Inside a drone's square arm tube, with a 10.0 mm bore and 1 mm laminate walls, three M2.5 bolts cross horizontally at mid-height. Tightened to 0.25 N m they would crush the tube, and they could chafe the three 1.7 mm motor wires that share the bore. This part must prevent both. Measured outward from the tail of a connector that closes the tube's root, the bolts lie at 10, 112.7 and 140.7 mm. The wires come in from above at 135.7 mm and run along the bottom of the bore to the connector. The part slides in from the root end, and the wires are drawn through after it. The tube is empty beyond the last bolt for another 107 mm. The drones need 12,000 a year.

One moulding does both jobs: three closed eyes take the bolts, and a shelf keeps the wires down. Glass-filled nylon resists the squeeze. 0.25 N m gives an M2.5 bolt up to about 500 N, and the narrowest end of an eye has 9.3 mm², so it sees 54 MPa.

The eyes are 9.9 mm long in the 10.0 mm bore. The guide still slides in, and the walls meet the eyes after moving 0.05 mm each. The rest is 9.7 mm wide. The eyes' ends are ramped so that they don't catch on the way.

Flat 1 mm cheeks lie against one side wall and centre the eyes. The inner one starts at the connector, which sets the depth. The shelf runs from the first eye to the second and leaves 2.5 mm below it for 1.7 mm wires. It stops there, short of the place where they drop in.

The flat back is the mould's parting face, and all eyes point the same way, so no slides are needed.

The part in CadQuery (millimetres):

```python
"""Wire guide. Lies in the arm, x outward from the plug's tail and y up. Each cross bolt passes inside a closed eye, and the shelf keeps the wires under the eyes."""

from math import radians, tan
import cadquery as cq

DRAFT = 0.5
MOTOR_R = 179
ARM = 12
ARM_WALL = 1
ARM_BORE = ARM - 2 * ARM_WALL
PHASE_FLANGE = 1.2
PHASE_TAIL = 2.5
BLOCK_R = 62.3
BLOCK_L = 30
BLOCK_SHOULDER = 1.3
ARM_FROM = BLOCK_R - BLOCK_L / 2 + BLOCK_SHOULDER + PHASE_FLANGE
SEAT_SCREW = 14
ARM_BOLTS_AT = (BLOCK_R, MOTOR_R - SEAT_SCREW, MOTOR_R + SEAT_SCREW)
LINER_W, LINER_T, LINER_EYE, LINER_HOLE = ARM_BORE - 0.3, 1, 5.2, 3.1
LINER_PROUD, LINER_RAMP, LINER_FOOT = 0.1, 0.2, 6.2  # the eyes stand proud at both ends, and prop the tube's walls against the cross bolts
LINER_FROM = ARM_FROM + PHASE_TAIL


def lean(height, angle=DRAFT):
    """How far a drafted wall moves over that height."""
    return height * tan(radians(angle))


def turned(*profile):
    """A solid of revolution about z from (radius, height) points."""
    return cq.Workplane("XZ").polyline(profile).close().revolve(360, (0, 0, 0), (0, 1, 0))


root, inner, outer = eyes = [r - LINER_FROM for r in ARM_BOLTS_AT]

cheeks = (  # they centre the eyes in the bore, and the plug pushes the first to its depth
    cq.Workplane("XY")
    .rect(root + LINER_EYE, LINER_W, centered=(False, True))
    .moveTo(inner - LINER_EYE, 0)
    .rect(outer - inner + 2 * LINER_EYE, LINER_W, centered=(False, True))
    .extrude(LINER_T)
    .edges("|Z")
    .chamfer(1)
)
shelf = (
    cq.Workplane("XY")
    .moveTo(root, 0.1 - LINER_EYE / 2)
    .rect(inner - root, LINER_T + 2 * lean(LINER_W), centered=False)
    .extrude(LINER_W, taper=DRAFT)
)
guide = cheeks.union(shelf)

bore, tip, low, high = LINER_HOLE / 2, LINER_EYE / 2 - lean(LINER_W), -LINER_PROUD, LINER_W + LINER_PROUD
eye = turned(
    (0, low),
    (LINER_FOOT / 2, low),
    (LINER_FOOT / 2 + LINER_RAMP, 0),
    (LINER_EYE / 2, 0),
    (tip, LINER_W),
    (tip - LINER_RAMP, high),
    (0, high),
)
hole = turned((0, low), (bore + 0.5, low), (bore + lean(LINER_W), low + 0.5), (bore, high), (0, high))
for x in eyes:
    guide = guide.union(eye.translate((x, 0, 0))).cut(hole.translate((x, 0, 0)))

result = guide
```
